This cap closes the aft end of a pressure hull in sea water: 1.5 MPa from outside, at times 0.7 bar from inside. We need one a year.

Datum: the tube's end face and axis; positions are (to port, up) in mm. The tube is 234.95 outside. Its bore is 229 for 22 mm, then narrows at 30° to 227 H8, which runs to 47 mm deep. Six M4 screws enter radially 11 mm from the end, the first 30° from the top, then every 60°.

The wet face takes eight 1/2-20 UNF fittings, open to the inside, at (-41,-59), (0,-62), (41,-59), (-21,-20), (21,-20), (62,-24), (-62,-24) and (-70,16). It also takes M6 screws at (-28,48) and (48,44) for a thruster bracket and at (-37,5) for an anode, and four M5 at radius 96, at top, bottom and both sides, for a guard.

Pressure on a flat disc sets the thickness. An 18 mm web sees 1.24 × 1.5 × (113.5/18)² = 74 MPa. Even doubled beside a port, that stays well under the 276 MPa yield of 6061-T6. The cap is turned from a sawn disc, its ports are made on the mill and its radial holes in a jig, and it is hard anodised against the sea.

A 45 mm spigot follows the stepped bore with 0.05 mm play a side. Two grooves with a 221.5 mm root squeeze 3.5 mm O-rings by about a fifth, and both lie beyond the screw holes. Behind the web the spigot is hollowed to 214 mm to save weight.

The radial M4 threads lie 11 mm in, but the web ends at 12 mm. A collar therefore runs on to 16 mm and closes round them, with 2.2 mm left at their tips. The blind face holes stop about 2 mm or more short of the dry side.

The model, in FreeCAD:

```python
"""Stern cap."""

import math
import FreeCAD as App
import Part
from FreeCAD import Vector

HULL_R = 234.95 / 2  # 9 1/4 inch tube
STERN_FLANGE = 6
EDGE = 0.5  # broken edges
MOUTH_R, MOUTH_L = 229 / 2, 22  # the wider mouth lets the O-rings pass the screw holes
SEAL_R = 227 / 2
LEAD_IN = 30  # degrees
SPIGOT_L, SPIGOT_PLAY = 45, 0.05  # f7, play a side
GROOVE_R = 221.5 / 2
GROOVE_W = 4.8
GROOVES_AT = (26, 34.5)
WEB, STERN_WEB, SKIRT_R, COLLAR_BORE_R, COLLAR_TO = 20, 18, 214 / 2, 198 / 2, 16  # the stern cap has a collar for its screws
HULL_SCREW_AT, HULL_SCREW_CLOCKS = 11, range(30, 360, 60)  # from the tube's end, and in degrees from the top
PORT_D = 12.7  # 1/2-20 UNF
STERN_PORTS = {"tether": (-41, -59), "yaw": (0, -62), "charge": (41, -59), "hydrophone": (-21, -20), "service": (21, -20), "pitch": (62, -24)}
STERN_VALVES = {"Vacuum port": (-62, -24)}
POWER_KEY_AT = (-70, 16)
STERN_ANODE_AT = (-37, 5)
STERN_BLOCK_SCREWS = ((-28, 48), (48, 44))
CAGE_R = 96
RIB_CLOCKS = (45, 135, 225, 315)
PITCH = {3: 0.5, 4: 0.7, 5: 0.8, 6: 1, 8: 1.25}


def revolved(points):
    """A closed outline of radii and heights, turned about the z axis."""
    wire = Part.makePolygon([Vector(r, 0, z) for r, z in points + points[:1]])
    return Part.Face(wire).revolve(Vector(0, 0, 0), Vector(0, 0, -1), 360)


def tapped(at, along, screw, length):
    """The tool for a blind tapped hole, with its drill point."""
    pitch = PITCH[screw]
    r = round(screw - pitch, 1) / 2
    depth = length + 3 * pitch
    start = -0.3
    tool = revolved([
        (0, start),
        (screw / 2, start),
        (screw / 2, length),
        (r, length),
        (r, depth),
        (0, depth + r / math.tan(math.radians(59))),
    ])
    tool.Placement = App.Placement(at, App.Rotation(Vector(0, 0, 1), along))
    return tool


def clock(r, angle, z=0):
    return Vector(-r * math.sin(math.radians(angle)), r * math.cos(math.radians(angle)), z)


RAMP = (MOUTH_R - SEAL_R) / math.tan(math.radians(LEAD_IN))
LAND_R, PISTON_R = MOUTH_R - SPIGOT_PLAY, SEAL_R - SPIGOT_PLAY
SPIGOT = [(LAND_R, 0), (LAND_R, MOUTH_L - 2), (PISTON_R, MOUTH_L - 2 + RAMP), (PISTON_R, SPIGOT_L - 3), (PISTON_R - 1, SPIGOT_L)]
SPIGOT_HOLES = [tapped(clock(LAND_R, a, HULL_SCREW_AT), clock(-1, a), 4, 10.2) for a in HULL_SCREW_CLOCKS]

CAP_OUTSIDE = [(HULL_R - EDGE, -STERN_FLANGE), (HULL_R, EDGE - STERN_FLANGE), (HULL_R, 0), *SPIGOT]
SKIRT = [(SKIRT_R + EDGE, SPIGOT_L), (SKIRT_R, SPIGOT_L - EDGE)]
STERN_INSIDE = [*SKIRT, (SKIRT_R, COLLAR_TO), (COLLAR_BORE_R, COLLAR_TO), (COLLAR_BORE_R, STERN_WEB - STERN_FLANGE), (0, STERN_WEB - STERN_FLANGE)]


def groove(root, start, width):
    return revolved([(root, start), (root + 10, start), (root + 10, start + width), (root, start + width)])


def ports(places):
    return [Part.makeCylinder(PORT_D / 2, WEB + 0.6, Vector(x, y, -STERN_FLANGE - 0.3)) for x, y in places]


Z = Vector(0, 0, 1)
CAGE_HOLES = [tapped(clock(CAGE_R, a - 45, -STERN_FLANGE), Z, 5, 9) for a in RIB_CLOCKS]
BLOCK_HOLES = [tapped(Vector(x, y, -STERN_FLANGE), Z, 6, 11) for x, y in STERN_BLOCK_SCREWS]
STERN_ANODE = tapped(Vector(*STERN_ANODE_AT, -STERN_FLANGE), Z, 6, 11.5)
STERN_FACE_HOLES = ports([*STERN_PORTS.values(), POWER_KEY_AT, *STERN_VALVES.values()]) + CAGE_HOLES + BLOCK_HOLES + [STERN_ANODE]

cap = revolved([(0, -STERN_FLANGE), *CAP_OUTSIDE, *STERN_INSIDE])
for start in GROOVES_AT:
    cap = cap.cut(groove(GROOVE_R, start, GROOVE_W))
cap = cap.cut(STERN_FACE_HOLES + SPIGOT_HOLES)

result = cap
Part.show(result)
```
